- The part of a drone's arm between its folding joint and its motor. It carries the motor's cables inside.
- Datum: the joint's flange face. The arm ends 648 mm out, and the rotor's axis is at 598 mm.
- Joint: a spigot enters 44 mm, and a collar 2.3 mm thick goes round the same length outside. Both are bonded with epoxy, in gaps of 0.2 mm a side; M4 screws through both sides at 8 and 30 mm, 14 mm above and below the axis.
- End block: slides over the tip and is bonded in the same way; M4 screws through both sides at 609 and 632 mm, at the same heights.
- Clamps for the motor and its controller grip the outside at 375.5, 556 and 580 mm. They can be made to suit the section.
- Cables: two of 8.5 mm and one of 3 mm. They leave through one side at 333 mm, in a grommet for a 25 mm hole.
- Load: 800 N upwards at the rotor, 65 N·m of torque about its axis.
- 48 a year, outdoors, as light as possible.

Lift bends the arm upwards, so the section is taller than it is wide: 70 × 50 mm, with a 1.5 mm wall. A round tube would let the motor's clamps turn about the arm and tilt the rotor. An octagon, with corners cut by 13 mm, gives them flats to hold and leaves room for the three cables.

Where the spigot ends, the moment is 800 × 554 = 443 N·m. On about 5,360 mm³ that makes 83 MPa, well under the yield of 6061-T6. The rotor rises about 4.4 mm at full thrust, by 800 × 598³ / (3 × 69,000 × 187,500).

All holes are in the upright sides, near mid-height, where bending stress is low. That lets the 25 mm cable hole take over half of the side's 40 mm flat without weakening the arm much. The sixteen screw holes are 4.5 mm.

The profile is extruded, then drawn to 0.15 mm over and between its flats, so that the spigot, the collar and the clamps fit. It is sawn to 648 mm, drilled in a jig and anodised. The constant wall needs no machining along its length.

CAD program (FreeCAD, mm):

```python
"""Outer arm. It runs along z from the joint's flange face; y is up."""

import math
import FreeCAD as App
import Part
from FreeCAD import Vector

BOTH = (1, -1)
LEFT = Vector(-1, 0, 0)
CLEAR = {3: 3.4, 4: 4.5, 5: 5.5, 6: 6.6}
ARM_TUBE, ARM_WALL = (50, 70, 13, 5), 1.5
FOLD_AT = 590
TIP_AT = 1250
FLANGE_T = 12
COLLAR_SCREW_X = (20, 42)
COLLAR_SCREW_Z = 14
TIP_SCREW_AT = (1211, 1234)
WIRE_HOLE_AT = 935
WIRE_HOLE_D = 25


def mirrored(half):
    """The corners of a right half, and those of the left after them."""
    return half + [(-x, y) for x, y in half[::-1]]


def octagon(tube, length, grow=0.0):
    """An octagonal bar along z from 0, with its long edges rounded."""
    width, depth, cut, radius = tube
    x, y, c, r = width / 2 + grow, depth / 2 + grow, cut + grow * (2 - math.sqrt(2)), radius + grow
    corners = [Vector(*corner, 0) for corner in mirrored([(x - c, -y), (x, c - y), (x, y - c), (x - c, y)])]
    bar = Part.Face(Part.makePolygon(corners + corners[:1])).extrude(Vector(0, 0, length))
    return bar.makeFillet(r, [e for e in bar.Edges if e.BoundBox.ZLength > length / 2])


def drill(seats, diameter, depth):
    """Cutters for holes; each seat is a point and the direction out of the work."""
    return [Part.makeCylinder(diameter / 2, depth, point, normal * -1) for point, normal in seats]


def tube(section, wall, length, holes=()):
    """An octagonal tube along z from 0; holes as (seats, diameter), each through one wall."""
    part = octagon(section, length).cut(octagon(section, length, -wall))
    for seats, diameter in holes:
        part = part.cut(drill(seats, diameter, wall + 1))
    return part


def side_seats(along, offsets, half_width=ARM_TUBE[0] / 2):
    """Seats on both x sides of a tube that runs along z."""
    return [(Vector(i * half_width, y, z), Vector(i, 0, 0)) for z in along for i in BOTH for y in offsets]


ARM_SIDE = ARM_TUBE[0] / 2
OUTER_L = TIP_AT - FOLD_AT - FLANGE_T
SPIGOT_HOLES = side_seats([x - FLANGE_T for x in COLLAR_SCREW_X], (COLLAR_SCREW_Z, -COLLAR_SCREW_Z))

start = FOLD_AT + FLANGE_T
tip = side_seats([at - start for at in TIP_SCREW_AT], (COLLAR_SCREW_Z, -COLLAR_SCREW_Z))

result = tube(ARM_TUBE, ARM_WALL, OUTER_L, [(SPIGOT_HOLES + tip, CLEAR[4]), ([(Vector(-ARM_SIDE, 0, WIRE_HOLE_AT - start), LEFT)], WIRE_HOLE_D)])
Part.show(result)
```
